- Keeps cables off a turning belt pulley at the middle of a robot's swing table, and carries their connectors.
- Datum: the swing axis, with x toward the belt's motor, whose shaft stands 386 along x and 30 to its right.
- The pulley is 186 across the flange; its top lies 20 below the part. The belt leaves toward +x.
- Cables, 8 to 13 thick, come up through a fixed tube, 60 outside, that ends 6 below the part.
- M6 spacers can be set on a 342 circle in steps of 30°. The table's wall is at a radius of 206.
- Four connector feet, two toward each arm at ±134°. Each has two M6 threads, 88 and 104 out along that line; the pairs stand 2 to its right and 38 to its left.
- One cable tie with an M6 thread at radius 78, 47°.
- A fitter may lean on it with 200 N.
- 30 a year.

The part is a shield and a shelf at once, so a flat disc suits it: 256 mm across, which covers the pulley by 35 mm all round. The hole in its middle is 64, just wider than the tube. Between the tube's end and the disc a gap of about 6 is left, too narrow for even the thinnest cable, of 8, to reach the pulley.

Three arms, each 24 wide, reach out to the spacers at 90°, 180° and 270°. The fourth side stays free, because a spacer at 0° would stand between the belt's spans.

The nine holes for connectors and tie are 6.6 mm and are cut with the outline, so nothing is tapped; the feet bring their own threads.

It is 4 mm of 5052 sheet. From the disc's edge to a spacer is 43 mm. If one arm took the whole 200 N it would see 134 MPa, under the sheet's yield of about 190.

Laser cutting needs no tool at this volume. The edges are deburred by hand, since cables lie on them.

The model, in CadQuery:

```python
"""Cable bridge."""

from math import atan2, cos, degrees, radians, sin
import cadquery as cq

SHOULDER_FORWARD, SHOULDER_SIDE = 305, 315
CLEARANCE = {3: 3.4, 4: 4.5, 5: 5.5, 6: 6.6, 8: 9, 10: 11, 12: 13.5, 16: 17.5, 20: 22, 24: 26}
SWING_REDUCER_CASE_PCD = 342
MOUNT_SIDE = 20  # of a cable tie or coupling; its thread stands to the left of the cable


def polar(r, angle, at=(0, 0)):
    return at[0] + r * cos(radians(angle)), at[1] + r * sin(radians(angle))


def grid(xs, ys):
    return [(x, y) for x in xs for y in ys]


def both(value):
    return -value, value


COUPLING_FEET = (-32, -16)


def mount_screws(mounts):
    """Where the threads of these mounts (piece, place, heading) stand: one under a tie, two under a coupling."""
    return [polar(MOUNT_SIDE, angle + 90, polar(x, angle, at)) for piece, at, angle in mounts for x in (COUPLING_FEET if "coupling" in piece else [0])]


LOBES = grid([-SHOULDER_FORWARD], both(SHOULDER_SIDE))
LOBE_HEADINGS = [degrees(atan2(y, x)) for x, y in LOBES]
BRIDGE_R = 128
BRIDGE_HOLE = 64
BRIDGE_T = 4
BRIDGE_ARM = 24
BRIDGE_POSTS = (90, 180, 270)
BRIDGE_SCREWS = [polar(SWING_REDUCER_CASE_PCD / 2, angle) for angle in BRIDGE_POSTS]
BRIDGE_COUPLING, COUPLING_SIDES, SWING_TIE, SWING_TIE_ANGLE = 120, {"arm": -22, "hand": 18}, 75, 62
BRIDGE_MOUNTS = [*[(f"{line.capitalize()} coupling", polar(y, angle + 90, polar(BRIDGE_COUPLING, angle)), angle) for angle in LOBE_HEADINGS for line, y in COUPLING_SIDES.items()],
                 ("Swing cable tie", polar(SWING_TIE, SWING_TIE_ANGLE), SWING_TIE_ANGLE + 180)]

arm = (
    cq.Workplane("XY")
    .box(SWING_REDUCER_CASE_PCD / 2 + BRIDGE_ARM / 2, BRIDGE_ARM, BRIDGE_T, centered=(False, True, False))
    .edges("|Z")
    .fillet(8)
)

bridge = cq.Workplane("XY").circle(BRIDGE_R).extrude(BRIDGE_T)
for angle in BRIDGE_POSTS:
    bridge = bridge.union(arm.rotate((0, 0, 0), (0, 0, 1), angle))

result = (
    bridge
    .faces(">Z").workplane(origin=(0, 0, 0))
    .hole(BRIDGE_HOLE)
    .faces(">Z").workplane(origin=(0, 0, 0))
    .pushPoints(BRIDGE_SCREWS + mount_screws(BRIDGE_MOUNTS))
    .hole(CLEARANCE[6])
)
```
